Dredged slurry at 4 bar leaves a fixed tube of 316 stainless steel, 101.6 mm outside, and enters a hose. The part asked for here gives the tube's end its connection. The hose brings a DN100 PN16 flange, 220 mm across and 20 mm thick, with eight 18 mm holes on a 180 mm circle, a full-face gasket that squeezes to 2.5 mm, and M16 × 40 bolts. A mounting ring sits round the tube 70 mm from the sealing face, so there is little room for tools behind. The joint works under water and is opened when the hose wears out. We build four a year.

With so little space behind, nuts would be hard to hold. The eight holes are therefore tapped M16, and the hose is bolted on from the open side. A 40 mm bolt loses 20 mm to the hose's flange and 2.5 mm to the gasket. That leaves 17.5 mm of thread, just over one diameter, inside a plate 20 mm thick.

Pressure hardly matters: 0.4 MPa on a 104 mm circle is 3.4 kN, or 0.4 kN a bolt.

The outline and bolt circle follow the standard. The bore is 102 mm, 0.4 mm over the tube, so the ring slides on and is welded with its face level with the tube's end. Laser-cut S355 plate, drilled, tapped and painted, is enough for a plain ring. As the tube is stainless, the weld is made with 309L filler, and the paint runs over it onto the tube, because bare S355 beside stainless rusts faster under water.

The model, in OpenSCAD:

```openscad
// Pipe flange.

$fn = 192;

slip = 0.4; // on the diameter of a cut hole round what is welded into it
plate = 20;

flange_d = 220;
bolt_d = 16;
bolt_r = 90;
bolt_count = 8;
bolt_first = 22.5;
slurry_tube_d = 101.6;

eps = 0.01;

module ring_of(r, count, first = 0) {
    for (k = [0 : count - 1])
        rotate(first + 360 * k / count)
            translate([r, 0])
                children();
}

// A flat ring by its radii, with the children cut out of it as holes.
module annulus(outer, inner, t) {
    linear_extrude(t)
        difference() {
            circle(outer);
            circle(inner);
            children();
        }
}

annulus(flange_d / 2, (slurry_tube_d + slip) / 2, plate)
    ring_of(bolt_r, bolt_count, bolt_first)
        circle(d = bolt_d);
```
